- Holds an air tube in front of a thigh band, on the wearer's left side of the leg.
- Datum: the tube's axis, at the clip's mid-height.
- Tube: 18 mm outside, about 35 g with its fittings. It is pushed in from one end and must not turn.
- Jets in its front leave a stretch free from 9 mm below the datum to 11 mm above.
- Band: metal, 16 mm high, its outer face a cone of about 60 mm radius and 5 degrees half angle. The nearest point of that face is 12.6 mm from the datum, and the tube leans 8 degrees to the cone's axis.
- One M3 thread in the band, 27.6 mm toward the leg's middle and 4.1 mm forward of the tube's axis, 0.4 mm below the datum. It points forward, 24 degrees outward and 10 degrees down.
- Knocks and hose tugs, indoors. 20 a year.

The tube leans against a conical face, so the clip's back is an odd surface that would take long to mill. Twenty a year in ABS are best printed.

A closed ring with a bore of 18.2 mm and a 2.4 mm wall goes round the tube; glue in the gap keeps it from turning. The ring is 13 mm wide and stays clear of the jets on both sides.

From the ring a foot reaches along the band to the screw. Its back is cut to the band's own cone with 0.05 mm to spare, so one screw is enough: the curved seat keeps the clip from rocking. Under the screw's head the foot is 4.5 mm thick, with an 8 mm recess that leaves room for a key.

It is printed lying on its side. The layers then run round the tube, and a sideways tug on the ring doesn't peel them apart.

The model, in build123d:

```python
"""Left tube clip. Holds a thigh tube on the middle band; z runs along the tube."""

import math
from build123d import *

SHEET = 3
M3_CLEAR = 3.4
WINDOW_R = 11
THIGH_IN, FLARE = 67, 5  # inner half width at the knee axis; lean of each side
ROLL_U, BAND_LEAN = -24, 9  # where the bands leave the flat side at v = 0; forward lean of that line
THIGH_FLAT = 19  # half width of the bands' flat front
MIDDLE_BAND = (89, 105, 8)
GLUE_GAP = 0.2
PIPE_D = 18
THIGH_TUBE_AT, THIGH_TUBE_SPLAY, THIGH_TUBE_LEAN = (67, -88.5, 47), 4, 2  # the lower end of the capped tube, from the middle of the knee
CLIP_W, CLIP_WALL, CLIP_PAD, CLIP_SPARE = 13, 2.4, 4.5, 0.05
CLIP_TURNS, CLIP_SCREW_TURN = (40, 73), 66  # round the middle band from the side


def sin(angle):
    return math.sin(math.radians(angle))


def cos(angle):
    return math.cos(math.radians(angle))


def tan(angle):
    return math.tan(math.radians(angle))


def spot(place, x=0, y=0, z=0):
    return (place * Pos(x, y, z)).position


SIDE = Plane((THIGH_IN, 0, 0), (0, 1, 0), (cos(FLARE), 0, -sin(FLARE)))
ROLL_START = SIDE.from_local_coords((ROLL_U, 0))
ROLL_UP = SIDE.y_dir * cos(BAND_LEAN) - SIDE.x_dir * sin(BAND_LEAN)
CONE_ANGLE = math.degrees(math.atan(cos(BAND_LEAN) * tan(FLARE)))
CONE_NORMAL = (THIGH_IN - THIGH_FLAT) / cos(FLARE)
CONE_UP = ROLL_UP * cos(CONE_ANGLE) - SIDE.z_dir * sin(CONE_ANGLE)
CONE_AXIS = Axis(ROLL_START - SIDE.z_dir * CONE_NORMAL, -CONE_UP)
CONE_SWEEP = (SIDE.z_dir + CONE_UP * sin(CONE_ANGLE)).get_angle(Vector(0, -CONE_UP.Z, CONE_UP.Y))
SOCKET_D = PIPE_D + GLUE_GAP


def on_cone(turn, v, out=0):
    """The plane that touches the thigh bands at that turn from the side, level with v on the side: y up the cone, z outward."""
    start = ROLL_START + ROLL_UP * (v / cos(BAND_LEAN)) + SIDE.z_dir * out
    turned = lambda vector: vector.rotate(Axis((0, 0, 0), CONE_AXIS.direction), turn)
    return Plane(CONE_AXIS.position + turned(start - CONE_AXIS.position), turned(ROLL_UP.cross(SIDE.z_dir)), turned(SIDE.z_dir))


def band_middle(band, turn):
    return (band[0] + band[1]) / 2 + band[2] * sin(90 * turn / CONE_SWEEP)


CLIP_SEAT = on_cone(CLIP_SCREW_TURN, band_middle(MIDDLE_BAND, CLIP_SCREW_TURN), SHEET).location
THIGH_TUBE = Pos(*THIGH_TUBE_AT) * Rot(Y=THIGH_TUBE_SPLAY) * Rot(X=THIGH_TUBE_LEAN)
CLIP_ALONG = round((THIGH_TUBE.inverse() * CLIP_SEAT).position.Z)

here = (THIGH_TUBE * Pos(0, 0, CLIP_ALONG)).inverse()
seat = here * CLIP_SEAT
band_section = lambda turn, out: spot(here * on_cone(turn, band_middle(MIDDLE_BAND, turn), SHEET + out).location)
with BuildPart() as clip:
    with BuildSketch() as section:
        Circle(SOCKET_D / 2 + CLIP_WALL)
        start, end = (band_section(turn, -CLIP_PAD) for turn in CLIP_TURNS)
        Polygon((0, 0), (start.X, start.Y), (end.X, end.Y), (end.X, end.Y - 2.7 * CLIP_PAD), align=None)
        fillet(section.vertices().sort_by(Axis.Y)[0], 1.5)
        Circle(SOCKET_D / 2, mode=Mode.SUBTRACT)
    extrude(amount=CLIP_W / 2, both=True)
    start = on_cone(0, MIDDLE_BAND[0], SHEET + CLIP_SPARE)
    with BuildSketch(Plane(here * Plane(start.origin, start.z_dir, -start.x_dir).location)):  # the band's own face
        Rectangle(2 * WINDOW_R, 4 * CLIP_W + 2 * MIDDLE_BAND[2], align=(Align.MAX, Align.CENTER))
    revolve(axis=CONE_AXIS.located(here), revolution_arc=CONE_SWEEP, mode=Mode.SUBTRACT)
    with Locations(seat * Pos(0, 0, CLIP_PAD + 4)):
        CounterBoreHole(M3_CLEAR / 2, 4, 4, 3 * CLIP_PAD)

result = clip.part
```
